- Keeps a chain wheel on the end of its shaft in a robot's track drive.
- The chain wheel's hub is 54 mm across and has a hexagon bore, 30 mm across flats and 34.7 mm across corners.
- The shaft ends 1.5 mm below the hub's face.
- An M10 button-head screw on the axis, head 17.5 mm across and 5.5 mm high, is tightened to about 10 kN and held by thread locker.
- A cover plate lies 11 mm beyond the hub's face and must not be touched.
- The wheel reverses often, under shock; grease and grit are about.
- 400 are needed each year.

The washer bridges a hole that is wider than the screw's head, so it works as a small round plate in bending. At 45 mm across it covers the hexagon's corners and rests on a ring at least 5 mm wide.

Thickness is caught between strength and room. With 10 kN acting over roughly 8.5 mm between head and hub, 4 mm of steel sees about 300 MPa on average across a diameter, below the 355 MPa of S355. The hole's edge would see about 650 MPa if it stayed elastic, so it yields a little at the first tightening; the washer as a whole dishes only at about 16 kN. At 3 mm the average would be 530 MPa, and it would dish at about 9 kN. At 5 mm only 0.5 mm would remain between the screw's head and the cover; 4 mm leaves 1.5 mm.

It is laser-cut with an 11 mm hole and zinc plated. Both faces are alike, so it can't go on the wrong way.

CAD program (OpenSCAD, mm):

```openscad
// End washer.

$fn = 96;

CLEAR_10 = 11;
END_WASHER_T = 4;
eps = 0.01;

// A washer, shim, seal or plain spacer.
module make_ring(outside, bore, length) {
    difference() {
        cylinder(d = outside, h = length);
        translate([0, 0, -eps])
            cylinder(d = bore, h = length + 2 * eps);
    }
}

make_ring(45, CLEAR_10, END_WASHER_T);
```
